Design the side of a robot's box-shaped upper arm that faces the chest and hangs on the shoulder servo. Datum: the shoulder axis, y fore and aft, z up along the arm. The servo's cross-shaped horn lies flat against the plate. It reaches 19 mm up and down and has M3 holes at y = ±9.5; the servo's own M3 screw comes through the centre. The front and rear walls of the box are 3 mm thick, with outer faces 38.3 mm apart. They run from z = 1.5 to -75.5, and each is cut back 3 mm at this edge from z = -22 to -54. The front wall is cemented to the plate; the rear one is only screwed to two braces that stand on the front wall, so that the elbow servo can come out. The forearm swings past below, so stay above z = -85. The servo stalls at 1.08 N m, and an arm held out sideways tilts the joint with 0.3 N m. Fifty a year, indoors.

The torque enters through two bolts 19 mm apart: 1.08 / 0.019 = 57 N each. On a 3 mm bolt in a 3 mm plate that is 6 MPa, which acrylic carries, so the plate is laser-cut from 3 mm sheet. The tilt is a different load. The servo's central screw also passes through the plate and clamps it on the horn's hub, so the two bolts don't have to resist it alone. All three holes are 3.2 mm.

The top is a half round of 19 mm radius about a point 7 mm above the axis. It ends 26 mm up and backs the whole upper arm of the horn.

Along the walls the edges are notched 3 mm deep. Between z = -22 and -54 the plate keeps its full width and fills the walls' cut-outs, with 0.5 mm lead-ins on the corners. That locks both walls lengthwise: the front one before it is cemented, and the rear one, which gets no cement, each time it is screwed on. The plate ends at z = -79.5, clear of the forearm.

CAD program (build123d, mm):

```python
"""Arm inner plate, drawn flat about the shoulder axis: x here is the brief's y, y here is the brief's z, and the thickness is along z."""

from build123d import *

T = 3                                   # every plate
PLAY = 0.2                              # of a tab in its slot
LEAD_IN = 0.5                           # chamfer on a tab's corners
M3_HOLE = 3.2
NUT = {3: (5.5, 2.4), 2: (4, 1.6)}      # ISO 4032: across flats, height
NUT_AF, NUT_H = NUT[3]
EAR_T = 2.5
CROSS_HORN_BOLT = 9.5
BRACE = 25
ARM_D = 2 * T + EAR_T + 2 * NUT_H + BRACE       # a brace and two nuts span from the elbow servo's ear to the rear wall
ARM_EAR_Z, ARM_END = 7, -79.5
WALL_TOP = 1.5
WALL_END = -75.5
ARM_TAB = (-54, -22)


def both(x, y):
    return [(-x, y), (x, y)]


def arm_plate_outline():
    with BuildSketch() as outline:
        with Locations((0, (ARM_EAR_Z + ARM_END) / 2)):
            Rectangle(ARM_D, ARM_EAR_Z - ARM_END)
        with Locations((0, ARM_EAR_Z)):
            Circle(ARM_D / 2)
        for low, high in ((WALL_END, ARM_TAB[0]), (ARM_TAB[1], WALL_TOP)):
            with Locations(*both(ARM_D / 2, (low + high) / 2)):
                Rectangle(2 * T, high - low + PLAY, mode=Mode.SUBTRACT)
        chamfer([v for v in outline.vertices() if abs(v.X) > ARM_D / 2 - T / 2 and ARM_TAB[0] < v.Y < ARM_TAB[1]], LEAD_IN)
    return outline.sketch


with BuildPart() as plate:
    with BuildSketch():
        add(arm_plate_outline())
        with Locations((0, 0), *both(CROSS_HORN_BOLT, 0)):  # the horn's own screw clamps the plate on its hub, and takes the arm's tilt
            Circle(M3_HOLE / 2, mode=Mode.SUBTRACT)
    extrude(amount=T)

result = plate.part
```
